- Carries a television's two circuit boards and its terminal panel.
- Datum: x from the centre plane, right positive; y rearward from the front; z up from the table.
- Rails: x = ±145, top z = 19, y = 47 to 159. Guide walls: x = ±167.5.
- Cabinet bosses for 4 mm screws: faces at y = 35, x = ±158, z = 34.
- Rear cover: ramps support the underside at y = 470, x = ±135, and centre the sides at x = ±147.3.
- Terminal panel: bosses at y = 470, x = ±100, z = 34. A 100 N rearward pull at x = -78 can arrive through them.
- Boards: underside z = 30, 1.6 mm thick. Hole rows at y = 146, 270, 434; x = -134, -51, -29, 134.
- Support under plugs and a heavy transformer (x, y): (52.5, 158), (52.5, 287), (52.5, 362), (52.5, 404), (102.5, 287), (102.5, 398), (-82.5, 144).
- About 2 kg of parts, cooled from below. 200,000 a year.

One moulding in flame-retardant ABS joins everything: a tray 294 mm wide, 435 mm long and 30 mm deep. The rim stiffens it between the rails and the rear ramps. Low ribs stiffen the 2.5 mm floor, and nine openings of 56 x 58 mm let air up to the boards.

Twelve posts take the board screws. A 3 x 12 screw goes 10.4 mm into a hole 11 mm deep, so its tip stays 0.6 mm inside the tray. Seven thinner posts back the boards where plugs are pushed in and under the transformer.

Ears at the front reach x = ±167, just inside the guide walls, and take the cabinet screws. The 100 N pull, at x = -78, puts 100 x 236 / 316 = 75 N on the left one, 11 mm out from the side wall: 825 Nmm on a section 30 x 2.5 mm, or 26 MPa. A triangle of floor braces each ear.

The tray leaves its mould upright. Pins on slides form the screw holes in the end walls.

The part in FreeCAD (millimetres):

```python
"""Chassis tray."""

import FreeCAD as App
import Part
from FreeCAD import Vector
from math import radians, tan

THIN = 2.5
RIB = 1.6
DRAFT = 0.7
PILOT, BOSS, CLEAR = 0.8, 2.1, 1.15  # pilot hole, boss and clearance hole, in screw diameters
TRAY_W, TRAY_Y, TRAY_END, TRAY_Z, TRAY_H = 294, 35, 470, 19, 30
TRAY_FIX_X, TRAY_EAR_X, PANEL_FOOT_X, TRAY_FIX_Z = 158, 167, 100, 34
BOARD_Z = 30
BOARD_Y = 290
MAIN_X, MAIN_W, MAINS_X, MAINS_W = 52.5, 175, -92.5, 95  # main board, power board
BOARD_EDGE, HOLE_ROWS = 6, (-144, -20, 144)
MAIN_RESTS, MAINS_RESTS = [(0, -132), (0, 72), (0, 114), (0, -3), (50, -3), (50, 108)], [(10, -146)]  # posts near the plugs and under the flyback
Y, Z = Vector(0, 1, 0), Vector(0, 0, 1)
SIDES = (-1, 1)


def slope(angle):
    return tan(radians(angle))


def row(count, pitch, middle=0):
    return [middle + (k - (count - 1) / 2) * pitch for k in range(count)]


def oblong(place, w, h, r, inset=0):
    """A level outline centred on place; r = 0 leaves the corners sharp."""
    corners = [(1, 1), (-1, 1), (-1, -1), (1, -1)]
    if r == 0:
        points = [place + Vector(i * (w / 2 - inset), j * (h / 2 - inset), 0) for i, j in corners]
        return Part.makePolygon(points + points[:1])
    arcs = [
        Part.makeCircle(r - inset, place + Vector(i * (w / 2 - r), j * (h / 2 - r), 0), Z, 90 * k, 90 * (k + 1))
        for k, (i, j) in enumerate(corners)
    ]
    edges = []
    for arc, following in zip(arcs, arcs[1:] + arcs[:1]):
        start = arc.valueAt(arc.LastParameter)
        end = following.valueAt(following.FirstParameter)
        edges += [arc, Part.LineSegment(start, end).toShape()]
    return Part.Wire(edges)


def block(place, w, h, r, height, draft, inset=0):
    """An upright block on place, narrowing upwards."""
    top = oblong(place + Vector(0, 0, height), w, h, r, inset + height * slope(draft))
    return Part.makeLoft([oblong(place, w, h, r, inset), top], True, True)


def pin(place, way, d, length, draft=DRAFT):
    """A round post or hole: d across at place, narrowing along way."""
    return Part.makeCone(d / 2, d / 2 - length * slope(draft), length, Vector(*place), way)


def on(board_x, points):
    return [(board_x + x, BOARD_Y + y, BOARD_Z) for x, y in points]


MAIN_HOLES, MAINS_HOLES = ([(s * (w / 2 - BOARD_EDGE), y) for s in SIDES for y in HOLE_ROWS] for w in (MAIN_W, MAINS_W))
BOARD_FIXES = on(MAIN_X, MAIN_HOLES) + on(MAINS_X, MAINS_HOLES)
BOARD_RESTS = on(MAIN_X, MAIN_RESTS) + on(MAINS_X, MAINS_RESTS)

draft = 0.5
lean = (TRAY_FIX_Z - TRAY_Z) * slope(draft)  # the end walls have their size at the screws
length, middle = TRAY_END - TRAY_Y, (TRAY_Y + TRAY_END) / 2
plan = (TRAY_W, length, 6)

tray = block(Vector(0, middle, TRAY_Z), *plan, TRAY_H, draft, -lean)
hollow = block(
    Vector(0, middle, TRAY_Z + THIN), *plan, TRAY_H - THIN, -draft, THIN + lean - THIN * slope(draft)
)
tray = tray.cut(hollow)

vents = [
    Part.Face(oblong(Vector(x, y, TRAY_Z), 56, 58, 8)).extrude(Vector(0, 0, THIN))
    for x in (MAINS_X, *row(2, 78, MAIN_X))
    for y in (85, 205, 330)
]
tray = tray.cut(vents)  # air passes here

cross_ribs = [
    block(Vector(0, y, TRAY_Z + 1), TRAY_W - 3, RIB + 0.2, 0, 5.5, DRAFT)
    for y in (130, 255, 375, 425)
]
long_ribs = [
    block(Vector(x, middle, TRAY_Z + 1), RIB + 0.2, length - 3, 0, 5.5, DRAFT)
    for x in (MAIN_X, MAINS_X + MAINS_W / 2 + 5)
]
for rib in cross_ribs + long_ribs:
    tray = tray.fuse(rib)
tray = tray.removeSplitter()

for p in BOARD_FIXES:
    tray = tray.fuse(pin(p, -Z, 3 * BOSS, BOARD_Z - TRAY_Z - 1, -DRAFT))
for p in BOARD_RESTS:
    tray = tray.fuse(pin(p, -Z, 3, BOARD_Z - TRAY_Z - 1, -DRAFT))
for p in BOARD_FIXES:
    tray = tray.cut(pin(p, -Z, 3 * PILOT, BOARD_Z - TRAY_Z, draft))

for s in SIDES:  # ears, braced by the floor
    ear = block(
        Vector(s * (TRAY_EAR_X - 14), TRAY_Y + THIN / 2, TRAY_Z), 28, THIN + 2 * lean, 0, TRAY_H, draft
    )
    corners = [
        Vector(s * (TRAY_EAR_X - 1), TRAY_Y + 2, TRAY_Z),
        Vector(s * (TRAY_W / 2 - 1), TRAY_Y + 50, TRAY_Z),
        Vector(s * (TRAY_W / 2 - 1), TRAY_Y + 2, TRAY_Z),
    ]
    brace = Part.Face(Part.makePolygon(corners + corners[:1])).extrude(Vector(0, 0, THIN))
    tray = tray.fuse(ear).fuse(brace).removeSplitter()

for s in SIDES:
    tray = tray.cut(pin((s * TRAY_FIX_X, TRAY_Y - 1, TRAY_FIX_Z), Y, 4 * CLEAR, THIN + 2))
    tray = tray.cut(pin((s * PANEL_FOOT_X, TRAY_END + 1, TRAY_FIX_Z), -Y, 4 * CLEAR, THIN + 2))

result = tray.removeSplitter()
Part.show(result)
```
